Here is the driven half of a toy monorail robot's only wheel. Datum: the wheel's middle plane, x = 0, and its axle, a fixed 2 mm steel rod. It carries a rubber tyre 4.6 mm wide with a 7.6 mm bore, centred on x = 0. The wheel's other half pushes in from +x with a 4.6 mm spigot, 3 mm long. The fork's face is at x = −7.1. The rail is 4 mm wide with its top 6 mm below the axle; it reaches full width 2 mm further down and 4.4 mm at 11.5 mm from the axle, and the wheel must steer on its sides. Drive comes from a vertical spur pinion above, in line with the middle plane: ten teeth, module 0.8, reaching from 13.8 down to 9.6 mm above the axle. The wheel turns 2.5 times slower, at 83 rpm, with up to 0.27 N m if the motor stalls. 50,000 a year.

The pinion stands upright over a level axle, so the wheel gets a crown gear: 25 teeth on its inner side, between radii of 9.3 and 11.4 mm. A crown gear meshes with a plain spur pinion whose exact height doesn't matter, which suits a kit built by children. A stall puts 0.27 / 0.010 = 27 N on the teeth.

Rail and teeth must not meet. A smooth face at x = −2.3 steers on the rail out to a radius of 8.6 mm, and the tooth tips lie 1.1 mm behind it.

The hub is 8 mm across, so the tyre is stretched by 0.4 mm and grips. Its end has a 4.52 mm socket that holds the other half's spigot by a press fit. The bore is 2.12 mm.

Acetal serves for both the teeth and the running bore. The moulding is drawn along the axle and parted behind the teeth, which taper toward their tips and so release without a slide.

The model, in CadQuery:

```python
"""Crown flange. The wheel's left half, about X: the hub for the tyre, a smooth face that steers on the rail, and behind it a crown gear for the last pinion."""

import math

import cadquery as cq

WALL = 1.5
PLAY = 0.2
GRIP = 0.08  # by which a peg is larger than its hole
ROD_D = 2
RUNNING_D = ROD_D + 0.12
SHIFT = 0.3
CROWN_MODULE = 0.8  # of the last stage
CROWN_TEETH = 25
PINK = (40, 10)
CROWN_R, CROWN_RING, FLANGE_R, WHEEL_X = 11.5, 1.7, 9.3, 7
GUIDE_R = 8.6  # the flanges are flat out to here and flare only beyond it, so that they steer on this narrow rail
TYRE_W = 4.6
WHEEL_HUB_R = 4
SPIGOT_D = 4.6
SPIGOT_L = 3


def socket(d, start, end):
    """Round holes with a lead-in at the mouth."""
    r, lead = d / 2, 0.17
    return [(start, r + lead), (start - lead / math.tan(math.radians(30)), r), (end, r)]


inside, ring_x = TYRE_W / 2, CROWN_RING - WHEEL_X
tip_x = -round(CROWN_MODULE * (PINK[1] / 2 + SHIFT - 1), 2)
spigot_end = inside - SPIGOT_L - PLAY

profile = [
    (-WHEEL_X, 6.9), (-WHEEL_X, CROWN_R), (ring_x, CROWN_R), (ring_x, FLANGE_R), (tip_x + 0.15, FLANGE_R - 0.1), (-inside, GUIDE_R),
    (-inside, WHEEL_HUB_R + 0.025), (inside - 0.4, WHEEL_HUB_R - 0.025), (inside, WHEEL_HUB_R - 0.3),
    *socket(SPIGOT_D - GRIP, inside, spigot_end),
    *socket(RUNNING_D, spigot_end, -WHEEL_X),
    (-WHEEL_X, 2.2), (-inside - WALL, 2.3), (-inside - WALL, 6.6),
]
flange = cq.Workplane("XZ").polyline(profile).close().revolve(360, (0, 0), (1, 0))

flank = [(ring_x - 0.1, 0.76), (ring_x + 0.35, 0.72), (tip_x, 0.2)]
tooth = (
    cq.Workplane("XY", origin=(0, 0, GUIDE_R))
    .polyline([*[(x, -y) for x, y in flank], *reversed(flank)])
    .close()
    .extrude(CROWN_R - 0.1 - GUIDE_R)
)
for k in range(CROWN_TEETH):
    flange = flange.union(tooth.rotate((0, 0, 0), (1, 0, 0), (k + 0.5) * 360 / CROWN_TEETH))

result = flange
```
